- What it does: closes a buoy's electronics pod from above and carries a round turret. IP68, full sun.
- Datum: the rim plane of the lower housing, on the pod's axis.
- Outline: corners of R63 centred 82 mm out at 0°, 120° and 240°, joined by sides of R600. The hull's seat lies 2.9 mm outside it at z = -16.
- Rim: fifteen M4 screws come up through it, 8.7 mm inside the outline. A 3 mm sealing cord lies on it 17.2 mm inside, in a groove 3.8 mm wide with lips 4 mm high. The rim's edge lies 3.3 mm inside the outline. At x = -106, y = -52 it has a notch for a key, 3.1 mm wide, which reaches 8.3 mm inside the outline.
- Steel hangers pass outward below z = -16.5.
- Turret: a ring 137 mm across with a 104 mm bore, seated at z = 27; nine M4 screws from inside on R57, at 30°, 65°, 115°, 150°, 180°, 215°, 260°, 300° and 335°, so that the turret fits one way only; face seal at R63.5.
- Batteries reach z = 24 and need 4 mm of foam above.
- Inner pressure up to 0.3 bar: 1.1 kN of lift.
- 300 a year, for five years.

The cord must stay pressed evenly while 1.1 kN lifts the lid, 72 N at each screw. A tongue 1.8 mm thick enters the groove and stops 2.25 mm above the rim, which squeezes the cord by a quarter. Each of the fifteen screw bosses is webbed to that tongue, so the screws pull on the seal itself, and to the skirt.

ASA stands the sun, and injection moulding makes bosses, webs and tongue in one shot. The wall is 3 mm.

The skirt runs down to z = -16. It covers the joint and clears the hangers by 0.5 mm. It follows the outline within 0.4 mm, so it has 2.5 mm to the hull. The roof's inside lies at z = 28, which leaves the foam its 4 mm.

The turret's ring sits in a shallow moat, centred by a recess 137.4 mm across.

The key, a rib 1.5 mm thick inside the skirt, passes the notch in the rim. Turned wrongly, the lid stays 16 mm up.

The part in CadQuery (millimetres):

```python
"""Pod shell."""

import math
import cadquery as cq

LOBES = (180, 300, 60)  # left, front, back
CORNERS = (0, 120, 240)  # the pod's corners; its sides face the LOBES
BOTTOM = 0  # the buoy's flat bottom, from which DECK, TUB_Z, LID_Z and the like are measured
DECK = BOTTOM + 230
POCKET_Z = DECK - 38
LEDGE_Z = BOTTOM + 85
INSERT_COLLAR = 1.5
BRACKET_T = 2
BRACKET_Z = POCKET_Z + INSERT_COLLAR
POD_PLAN = (82, 63, 600)  # corner centre, corner radius, side radius
SHELL = 3
RIB_DRAFT = 0.6
POD_EDGE_R = 1.5
POD_POST = 15
HANGER_T = 3
HANGER_Z = BRACKET_Z + BRACKET_T + POD_POST
TUB_Z = LEDGE_Z + 12
TUB_H = 133
SEAL_INSET = 17.2
SEAL_GLAND = 2.25
LIP_T = 1.8
LIP_H = 4
TONGUE_T = 1.8
RIM_SCREW_INSET, RIM_SCREW_TURNS, BOSS_D = 8.7, (-7.45, -2.5, 2.5, 7.45), 8.6  # four screws a side and one at each corner, 51 apart
KEY_TURN = 5
KEY_T = 1.5
KEY_INSET = 7.5
LID_Z, LID_H = HANGER_Z + HANGER_T + 0.5, 47
LID_RINGS = [(0, 0.4), (24, 0), (36, -5), (LID_H, -14)]  # height, growth of the plan
LID_ROOM = [(0, -2.6), (23.4, -3), (34.4, -7.6), (LID_H - SHELL, -15.1)]
MOAT_D, MOAT_DEPTH, MOAT_STEP = 143, 4, 1.5
TURRET_D, TURRET_BORE, TURRET_SCREW_R = 137, 104, 57
TURRET_TURNS = (30, 65, 115, 150, 180, 215, 260, 300, 335)


def polar(r, a):
    return cq.Vector(r * math.cos(math.radians(a)), r * math.sin(math.radians(a)), 0)


def tan(a):
    return math.tan(math.radians(a))


def at_level(body, *heights):
    """The level edges at these heights."""
    return body.edges().filter(
        lambda e: any(all(abs(p.z - z) < 0.01 for p in e.positions([0, 0.3, 0.6])) for z in heights)
    )


def turned(*points):
    """A solid of revolution from (radius, height) corners."""
    return cq.Workplane("XZ").polyline(points).close().revolve(360, (0, 0, 0), (0, 1, 0))


def post(d, z0, z1, slope=RIB_DRAFT):
    """A drafted boss or core pin: root at z0, diameter d at its tip z1."""
    return turned((0, z0), (d / 2 + abs(z1 - z0) * tan(slope), z0), (d / 2, z1), (0, z1))


def insert_pin(d, z0, z1):
    """The tapered hole for a slim heat-set insert, d across (its thread + 1). Its mouth lies at z0; beyond the insert it narrows."""
    way, taper = math.copysign(1, z1 - z0), tan(RIB_DRAFT)
    seat = min(abs(z1 - z0), 1.8 * d)
    mouth = d / 2 + 0.04
    floor = mouth - seat * taper
    deeper = [(floor - 0.2 - (abs(z1 - z0) - seat) * taper, z1)] if seat < abs(z1 - z0) else []
    return turned((0, z0), (mouth, z0), (floor, z0 + way * seat), *deeper, (0, z1))


def drafted(plan, grow, z0, z1, slope):
    """A solid from plan(grow, z0) to z1, narrowing by the draft."""
    wires = [plan(grow, z0), plan(grow - abs(z1 - z0) * tan(slope), z1)]
    return cq.Workplane(obj=cq.Solid.makeLoft(wires, True))


def rib(length, thickness, z0, z1):
    """A drafted rib along y: root at z0, those sizes at its tip z1."""
    rise = abs(z1 - z0)
    return (
        cq.Workplane("XY", origin=(0, 0, z0))
        .rect(thickness + 2 * rise * tan(RIB_DRAFT), length + 2 * rise * tan(RIB_DRAFT))
        .workplane(offset=z1 - z0)
        .rect(thickness, length)
        .loft(ruled=True)
    )


SIDE_BACK = math.sqrt((POD_PLAN[2] - POD_PLAN[1]) ** 2 - 0.75 * POD_PLAN[0] ** 2) - POD_PLAN[0] / 2
SIDE_SWEEP = math.degrees(math.asin(POD_PLAN[0] * math.sin(math.radians(60)) / (POD_PLAN[2] - POD_PLAN[1])))


def on_side(a, turn, grow):
    """A point on the pod's side that faces a."""
    return polar(POD_PLAN[2] + grow, a + turn) - polar(SIDE_BACK, a)


def pod_plan(grow, z=0):
    """The pod's rounded triangle."""
    centre, corner_r, _ = POD_PLAN

    def on_corner(a, turn):
        return polar(centre, a) + polar(corner_r + grow, a + turn)

    start = on_corner(CORNERS[0], SIDE_SWEEP - 60)
    plan = cq.Workplane("XY", origin=(0, 0, z)).moveTo(start.x, start.y)
    for a in CORNERS:
        plan = plan.threePointArc(on_corner(a, 0), on_corner(a, 60 - SIDE_SWEEP))
        plan = plan.threePointArc(on_side(a + 60, 0, grow), on_side(a + 60, SIDE_SWEEP, grow))
    return plan.close().val()


RIM_SCREWS = [*((a + t, on_side(a, t, -RIM_SCREW_INSET)) for a in LOBES for t in RIM_SCREW_TURNS),
              *((a, polar(POD_PLAN[0] + POD_PLAN[1] - RIM_SCREW_INSET, a)) for a in CORNERS)]  # the way outward, and the place
KEY = (LOBES[0] + KEY_TURN, on_side(LOBES[0], KEY_TURN, 0))  # on the pod's outline
TURRET_SCREWS = [polar(TURRET_SCREW_R, a) for a in TURRET_TURNS]


def placed(piece, way, place):
    """The piece moved to its place and turned so that its y points inward."""
    return piece.rotate((0, 0, 0), (0, 0, 1), way + 90).translate(place)


def band(inset, thickness, z0, z1):
    """A drafted rib that follows the pod's plan: root at z0, that thickness at its tip z1."""
    half = thickness / 2 + abs(z1 - z0) * tan(RIB_DRAFT)
    return drafted(pod_plan, half - inset, z0, z1, RIB_DRAFT).cut(drafted(pod_plan, -half - inset, z0, z1, -RIB_DRAFT))


RIM_Z = TUB_Z + TUB_H - LID_Z  # where the tub's flange meets the upper shell's bosses


def lid_body(rings, w):
    body = cq.Workplane(obj=cq.Solid.makeLoft([pod_plan(grow, z) for z, grow in rings], True))
    body = at_level(body, rings[2][0]).fillet(50 - w)
    return at_level(body, rings[1][0], rings[3][0]).fillet(max(POD_EDGE_R - w, 1))


def make_pod_shell():
    """z = 0 is the skirt's lower edge, 16 mm below the brief's datum, the rim plane."""
    moat, reach = LID_H - MOAT_DEPTH, SEAL_INSET - RIM_SCREW_INSET
    room = (
        lid_body(LID_ROOM, SHELL)
        .cut(band(SEAL_INSET, TONGUE_T, LID_H, RIM_Z + SEAL_GLAND))
        .cut(post(MOAT_D + 2, LID_H, moat - SHELL, 25))
        .cut(placed(rib(2 * KEY_INSET, KEY_T, LID_H, 0), *KEY))
    )
    # each boss is webbed to the skirt and, above the tub's lip, to the tongue, which it holds down on the cord
    boss = (
        post(BOSS_D, LID_H, RIM_Z)
        .union(rib(8, LIP_T, LID_H, RIM_Z + 1).translate((0, -7, 0)))
        .union(rib(reach, LIP_T, LID_H, RIM_Z + LIP_H + 0.5).translate((0, reach / 2, 0)))
    )
    for a, p in RIM_SCREWS:
        room = room.cut(placed(boss, a, p))

    pilot, step = TURRET_D / 2 + 0.2, moat + MOAT_STEP
    turret = turned((0, 0), (TURRET_BORE / 2, 0), (TURRET_BORE / 2, moat), (pilot, moat), (pilot, step), (MOAT_D / 2 - 0.2, step), (MOAT_D / 2, LID_H), (0, LID_H))
    turret_holes = cq.Workplane("XY", origin=(0, 0, moat - SHELL)).pushPoints(TURRET_SCREWS).circle(4.5 / 2).extrude(SHELL)
    part = lid_body(LID_RINGS, 0).cut(room).cut(turret).cut(turret_holes)
    pin = insert_pin(5, RIM_Z, RIM_Z + 18)
    for _, p in RIM_SCREWS:
        part = part.cut(pin.translate(p))
    return part


result = make_pod_shell()
```
